One hull is needed: the dry body of a model submarine, in fresh water to 0.5 m. Datum: bow shoulder on the axis; x forward, y port, z up; mm.

- Bow: neck spigot 28.7 diameter, 3 long; sealing ring 36.2 outside.
- Upright tube, 16 outside, 14 inside, at x -13, z -15.4 to 15; key 2 x 0.8 at its foot, toward port astern. Two motor leads leave it above the key, at z -9.
- Two pod stubs, 5 diameter, entering 4 from y ±20.3 at x -35.5, z -5.3; inner 2.5 has flats 3.6 apart in height. Each is hollow and carries two motor leads.
- Four 2.5 arms through (-36.5 and 0, ±29.7, -11.4), rising 14° inward, raked 20° aft, ending at y ±13. Each brings 10 N from y ±37.
- Two boards 24 x 26 x 0.8, centred at x -34, undersides z -3.4 and 3.
- Reed switch 20 x 2.8 across x -48.7.
- Magnet base, glued to the stern at x -52: foot 26 wide, z -5.5 to 1.5.
- Deck LED, flange 5.8, at x -26.5, z 14.
- Lead pairs out at (-20, ±17.3, -8); belly aerial at x -44.

The hull has many openings and must not leak, so it is one piece of PA12, printed in powder. Bosses glued to a tube would add joints. Sintered nylon is porous, so it is dipped in epoxy primer; the powder leaves by the mouth and the tube's opening.

At 4.9 kPa the pressure hardly matters, and a 1.4 mm wall serves for handling. The arms are what load it. Their blind sockets lie in bosses that swell from 4.4 mm to about 10 mm at the skin, with round backs inside. A 4 mm beam across the bilge ties the aft pair, and a 3 mm wall from x = -9 forward ties the front pair.

The upright tube enters from below and stops under a 1 mm lip, and a slot for its key clocks it. The stub holes end in flats, which set the pods' angle. Rails with 1.2 mm slots take the boards. The holes for the lead pairs and the aerial each have a 2 mm pocket, 3.5 mm deep, for epoxy.

The model, in CadQuery:

```python
"""Hull."""

import math
import cadquery as cq

GLUE, SLIDE = 0.3, 0.4  # play on a diameter that epoxy fills, and on a printed piece that slides
KEY_PLAY = 0.2  # across the flats and keys that clock a glued piece
SIDES = (-1, 1)  # starboard, port


def sin(degrees):
    return math.sin(math.radians(degrees))


def cos(degrees):
    return math.cos(math.radians(degrees))


AXIS_Z = 27.5
STERN_X, STERN_R, SHOULDER_D = -52, 4, 36.6
HULL_ROWS = [(STERN_X, 17.5, 9, 2.6), (-44, 19.5, 11.5, 2.5), (-36, 20, 13, 2.5), (-28, 20, 13.5, 2.4), (-20, 19, 14, 2.3),
             (-12, 17.5, 14.5, 2.2), (-6, 17, 15.7, 2.1), (0, SHOULDER_D / 2, SHOULDER_D / 2, 2)]
HULL_WALL = 1.4
CREASE = [(-54, 5.5), (-44, 4.5), (-34, 5), (-24, 6.5), (-18, 5), (-15, 0)]  # x and z of the groove round each grip panel
CREASE_W, CREASE_DEPTH = 1, 0.5
MOUTH_D, MOUTH_L = 29, 3
LEAD_HOLE_X, LEAD_HOLE_Y, LEAD_HOLE_Z, LEAD_HOLE_D = -20, 17.3, -8, 1.6  # headlamp leads
POTTING_D = 2
POTTING_L = 3.5
POTTING_BOSS_D = 3.8
POTTING_FLOOR = 0.8
AERIAL_POTTING_Z = -7.8
DUCT_X, DUCT_D, DUCT_BORE = -13, 16, 14
RIM_D, RIM_Z, RIM_T = 15.6, 16, 1  # the deck's rim round the duct's mouth; the duct stops under it
MOUND_D, MOUND_H, MOUND_BLEND = 25, 5.5, 10  # the bead that blends the rim into the deck
BELLY_MOUND_D, BELLY_RIM_D, BELLY_Z = 24, 19.6, -15.4
COLLAR_D, COLLAR_Z = 18.4, 11.2  # glue collars inside
DUCT_LEAD_Z, DUCT_LEAD_ANGLE, DUCT_KEY_W, DUCT_KEY_H = -9, 135, 2, 0.8  # the leads come in by the key's way
BEACON_X, BEACON_COLLAR_D, BEACON_COLLAR_Z = -26.5, 7.5, 14.3
BEACON_SEAT_Z, BEACON_HOLE_D = 14, 3.6
LED5 = (5, 5.8, 5)  # short 5 mm LED: lens, flange, height
LED_LEG = 4
BOARD_T = 0.8
RX_X, RX_L, RX_W = -34, 24, 26
RX49_Z, RX40_Z = -3.4, 3
RAIL_XS, RAIL_L, RAIL_H, RAIL_GRIP = (-44, -27), 6, 3, 1
REED_D = 2.8
REED_L = 20
REED_X = STERN_X + HULL_WALL + REED_D / 2 + 0.5
FIN_W = 26
POD_X = -45
POD_Z = -5.3
STUB_AT, STUB_D, STUB_SEAT_Y = 9.5, 5, 20.3
STUB_IN_HULL = 4
STUB_FLATS = 3.6
STUB_FLATS_L = 2.5
STUB_BOSS_D, STUB_FLOOR = 7.4, 0.9
STUB_X = POD_X + STUB_AT
SKID_Y = 37
SKID_Z = 6.5
SKID_D = 9
ROD_D = 2
JOG = 6
JOG_TILT = 24
FOOT_ANGLE = 65
FOOT_R = (SKID_D + ROD_D) / 2
BAR_Y = SKID_Y - FOOT_R * cos(FOOT_ANGLE) - JOG * cos(JOG_TILT)
BAR_Z = SKID_Z - AXIS_Z + FOOT_R * sin(FOOT_ANGLE) + JOG * sin(JOG_TILT)
ARM_XS, ARM_D, ARM_L, ARM_OVER, ARM_SLOPE, ARM_RAKE = (-36.5, 0), 2.5, 19.5, 1.2, 14, 20
ARM_BLENDS = [[(1, 10, 50), (4.8, 6.6, 30), (8, 4.4, ARM_SLOPE)], [(0.6, 10.5, 30), (4, 6.4, 20), (8, 4.4, ARM_SLOPE)]]
ARM_PAD_D, ARM_PAD_AT = 10, 3  # the boss's round back, inside the hull
FLOOR_W, FLOOR_Z = 4, -6  # a beam across the bilge ties the aft bosses together
FRAME_X, FRAME_INSET, FRAME_Z = -9, 3, 6  # a frame from there to the mouth ties the forward ones together and to the duct's collar
RX_AERIAL_PAD = (-10, 0)


def outward(side, rake, slope):
    """A way out of the hull's flank, raked toward the bow and sloping down."""
    return cq.Vector(sin(rake), side * cos(rake) * cos(slope), -cos(rake) * sin(slope))


def arm_plane(x, side):
    """At an arm's inner end, with z running out along the arm."""
    out = outward(side, ARM_RAKE, ARM_SLOPE)
    apart = (ROD_D + ARM_D) / 2
    crossing = cq.Vector(x, side * (BAR_Y + apart * sin(ARM_SLOPE)), BAR_Z + apart * cos(ARM_SLOPE))
    return cq.Plane(origin=crossing - out * (ARM_L - ARM_OVER), normal=out)


def arm_blend(x, side, sections):
    """The boss of an arm, which grows square out of the hull's skin and turns to the arm's slope."""
    arm = arm_plane(x, side)
    wires = []
    for along, diameter, slope in sections:
        rake = ARM_RAKE * (along - sections[0][0]) / (sections[-1][0] - sections[0][0])
        plane = cq.Plane(
            origin=arm.toWorldCoords((0, 0, along)),
            xDir=cq.Vector(cos(rake), -side * sin(rake) * cos(slope), sin(rake) * sin(slope)),
            normal=outward(side, rake, slope),
        )
        wires.append(cq.Workplane(plane).circle(diameter / 2).val())
    return cq.Workplane(obj=cq.Solid.makeLoft(wires))


def stub_plane(side):
    return cq.Plane(origin=(STUB_X, side * STUB_SEAT_Y, POD_Z), xDir=(0, 0, 1), normal=(0, side, 0))


def duct_plane(z):
    """On the duct's axis, with x toward its key and its lead hole."""
    return cq.Plane(origin=(DUCT_X, 0, z), xDir=(cos(DUCT_LEAD_ANGLE), sin(DUCT_LEAD_ANGLE), 0), normal=(0, 0, 1))


def lead_hole_plane(side):
    return cq.Plane(origin=(LEAD_HOLE_X, side * LEAD_HOLE_Y, LEAD_HOLE_Z), xDir=(1, 0, 0), normal=(0, side, 0))


def counterbore(plane, hole_d, bore_d, bore_depth, depth):
    """A hole down from the plane, with a counterbore that is also open above it."""
    hole = cq.Workplane(plane).circle(hole_d / 2).extrude(-depth)
    bore = cq.Workplane(plane).workplane(offset=-bore_depth).circle(bore_d / 2).extrude(bore_depth + depth)
    return hole.union(bore)


def oval(x, half_w, half_h, n):
    """A section of the bottle: one curve from the keel round to the keel."""
    turns = range(-90, 271, 15)
    reach = [(abs(cos(a)) ** n + abs(sin(a)) ** n) ** (-1 / n) for a in turns]
    along = (half_w * math.radians(turns.step), 0)
    points = [(half_w * r * cos(a), half_h * r * sin(a)) for a, r in zip(turns, reach)]
    return (
        cq.Workplane("YZ", origin=(x, 0, 0))
        .spline(points, tangents=[along, along], parameters=list(range(len(turns))), scale=False, makeWire=True)
        .val()
    )


def hull_form(inset, stern_x):
    """The bottle's smooth body, drawn in by inset."""
    wires = [oval(stern_x if x == STERN_X else x, half_w - inset, half_h - inset, n) for x, half_w, half_h, n in HULL_ROWS]
    return cq.Workplane(obj=cq.Solid.makeLoft(wires)).faces("<X").edges().fillet(STERN_R - inset)


def hull_creases():
    """The groove round the grip panel of each flank; it runs out at the stern."""
    line = cq.Edge.makeSpline([cq.Vector(x, z, 0) for x, z in CREASE + [(x, -z) for x, z in CREASE[-2::-1]]])
    upper, lower = [], []
    for i in range(61):
        p, t = line.positionAt(i / 60), line.tangentAt(i / 60)
        dx, dz = -t.y * CREASE_W / 2, t.x * CREASE_W / 2
        upper.append((p.x + dx, p.y + dz))
        lower.append((p.x - dx, p.y - dz))
    lower.reverse()
    return (
        cq.Workplane("XZ")
        .spline(upper)
        .lineTo(*lower[0])
        .spline(lower[1:], includeCurrent=True)
        .close()
        .extrude(STUB_SEAT_Y + 1, both=True)
        .cut(cq.Workplane().box(-3 * STERN_X, FIN_W, 30))
        .cut(hull_form(CREASE_DEPTH, STERN_X - 0.4))
    )


def hull_room():
    """The dry room, less the frames, collars, seats and rails that stand in it"""
    room = hull_form(HULL_WALL, STERN_X + HULL_WALL).cut(
        cq.Workplane("YZ", origin=(-MOUTH_L - 0.5, 0, 0)).rect(2 * SHOULDER_D, 2 * SHOULDER_D).extrude(MOUTH_L + 1)
    )
    frame = (
        cq.Workplane(origin=(FRAME_X, 0, FRAME_Z - SHOULDER_D))
        .box(-FRAME_X, SHOULDER_D, SHOULDER_D, centered=(False, True, False))
        .cut(hull_form(FRAME_INSET, STERN_X + FRAME_INSET))
    )
    room = room.cut(frame)
    room = room.cut(
        cq.Workplane(origin=(arm_plane(ARM_XS[0], 1).origin.x, 0, FLOOR_Z - SHOULDER_D))
        .box(FLOOR_W, SHOULDER_D, SHOULDER_D, centered=(True, True, False))
    )
    for x in ARM_XS:
        for side in SIDES:
            room = room.cut(cq.Workplane(arm_plane(x, side)).workplane(offset=ARM_PAD_AT).sphere(ARM_PAD_D / 2))
    room = room.cut(cq.Workplane(origin=(DUCT_X, 0, COLLAR_Z)).circle(COLLAR_D / 2).extrude(MOUND_H))
    collar = cq.Workplane(duct_plane(-COLLAR_Z - MOUND_H)).circle(COLLAR_D / 2).extrude(MOUND_H)
    collar = collar.union(
        cq.Workplane(duct_plane(-COLLAR_Z - MOUND_H))
        .box(COLLAR_D / 2 + DUCT_KEY_H, 2 * DUCT_KEY_W, MOUND_H, centered=(False, True, False))
    )
    room = room.cut(collar)
    room = room.cut(
        cq.Workplane(origin=(RX_X + RX_AERIAL_PAD[0], 0, FLOOR_Z)).circle(POTTING_BOSS_D / 2).extrude(-2 * POTTING_L)
    )
    for side in SIDES:
        room = room.cut(cq.Workplane(stub_plane(side)).circle(STUB_BOSS_D / 2).extrude(-STUB_IN_HULL - STUB_FLOOR))
    board_zs = [z + BOARD_T / 2 for z in (RX49_Z, RX40_Z)]
    rails = [(x, side * (RX_W / 2 - RAIL_GRIP + 5), z) for z in board_zs for x in RAIL_XS for side in SIDES]
    room = room.cut(cq.Workplane().pushPoints(rails).box(RAIL_L, 10, RAIL_H))
    room = room.union(
        cq.Workplane().pushPoints([(RX_X, 0, z) for z in board_zs]).box(RX_L, RX_W + SLIDE, BOARD_T + SLIDE)
    )  # card slots, shut at the stern
    room = room.cut(cq.Workplane(origin=(REED_X - 2, 0, 0)).box(4, REED_L - 4, REED_D + 2))  # saddle of the reed switch
    return room.union(
        cq.Workplane("XZ", origin=(REED_X - GLUE / 4, REED_L / 2, 0)).circle((REED_D + GLUE) / 2).extrude(REED_L)
    )


def deck_mound():
    """A rounded rim at z = 0, and the hollow curve that runs from it down into the deck."""
    rim_r, shoulder = RIM_D / 2, (RIM_D / 2 + RIM_T, -0.4 * RIM_T)
    return (
        cq.Workplane("XZ")
        .moveTo(0, 0)
        .lineTo(rim_r, 0)
        .tangentArcPoint(shoulder, relative=False)
        .radiusArc((MOUND_D / 2, -MOUND_H), -MOUND_BLEND)
        .lineTo(0, -MOUND_H)
        .close()
        .revolve(360, (0, 0, 0), (0, 1, 0))
    )


hull = hull_form(0, STERN_X).cut(hull_creases())
hull = hull.union(deck_mound().translate((DUCT_X, 0, RIM_Z)))
hull = hull.union(
    cq.Workplane(obj=cq.Solid.makeCone(BELLY_RIM_D / 2, BELLY_MOUND_D / 2, MOUND_H, cq.Vector(DUCT_X, 0, BELLY_Z)))
)
hull = hull.union(
    cq.Workplane(obj=cq.Solid.makeCone(
        BEACON_COLLAR_D / 2 + 1.5, BEACON_COLLAR_D / 2 - 0.3, 2, cq.Vector(BEACON_X, 0, BEACON_COLLAR_Z - 2)
    ))
)
for side in SIDES:
    hull = hull.union(
        cq.Workplane(obj=cq.Solid.makeCone(
            STUB_BOSS_D / 2 + 1, STUB_BOSS_D / 2 - 0.3, 4,
            cq.Vector(STUB_X, side * (STUB_SEAT_Y - 4), POD_Z), cq.Vector(0, side, 0),
        ))
    )
for x, sections in zip(ARM_XS, ARM_BLENDS):
    for side in SIDES:
        hull = hull.union(arm_blend(x, side, sections))
hull = hull.cut(hull_room())

for x in ARM_XS:  # blind sockets of the arms
    for side in SIDES:
        hull = hull.cut(cq.Workplane(arm_plane(x, side)).circle((ARM_D + GLUE) / 2).extrude(ARM_L))

for side in SIDES:
    plane = stub_plane(side)
    hull = hull.cut(
        counterbore(plane, LEAD_HOLE_D, STUB_D + GLUE, STUB_IN_HULL - STUB_FLATS_L, STUB_IN_HULL + STUB_FLOOR + 0.5)
    )
    hull = hull.cut(
        cq.Workplane(plane)
        .circle((STUB_D + GLUE) / 2)
        .extrude(-STUB_IN_HULL)
        .intersect(cq.Workplane(plane).rect(STUB_FLATS + KEY_PLAY, 2 * STUB_D).extrude(-STUB_IN_HULL))
    )

for side in SIDES:
    plane = lead_hole_plane(side)
    hull = hull.union(cq.Workplane(plane).circle(POTTING_BOSS_D / 2).extrude(-POTTING_L - POTTING_FLOOR))
    hull = hull.cut(counterbore(plane, LEAD_HOLE_D, POTTING_D, POTTING_L, POTTING_L + POTTING_FLOOR + 0.5))

aerial_plane = cq.Plane(
    origin=(RX_X + RX_AERIAL_PAD[0], 0, AERIAL_POTTING_Z - POTTING_L), xDir=(1, 0, 0), normal=(0, 0, -1)
)
hull = hull.cut(
    counterbore(aerial_plane, LEAD_HOLE_D, POTTING_D, POTTING_L, POTTING_L + FLOOR_Z - AERIAL_POTTING_Z + 0.5)
)

hull = hull.cut(cq.Workplane("YZ", origin=(-MOUTH_L - 0.8, 0, 0)).circle(MOUTH_D / 2).extrude(MOUTH_L + 1))

# the duct goes in from below
hull = hull.cut(
    cq.Workplane(duct_plane(RIM_Z - RIM_T)).circle((DUCT_D + GLUE) / 2).extrude(-(RIM_Z - BELLY_Z + 1))
)
hull = hull.cut(cq.Workplane(duct_plane(RIM_Z - RIM_T)).circle(DUCT_BORE / 2).extrude(2 * RIM_T))
hull = hull.cut(
    cq.Workplane(duct_plane(BELLY_Z - 1)).box(
        (DUCT_D + GLUE) / 2 + DUCT_KEY_H, DUCT_KEY_W + KEY_PLAY, DUCT_LEAD_Z - BELLY_Z, centered=(False, True, False)
    )
)

beacon_plane = cq.Plane(origin=(BEACON_X, 0, BEACON_COLLAR_Z), xDir=(1, 0, 0), normal=(0, 0, 1))
hull = hull.cut(
    counterbore(beacon_plane, BEACON_HOLE_D, LED5[1] + GLUE, BEACON_COLLAR_Z - BEACON_SEAT_Z, LED_LEG)
)

result = hull
```
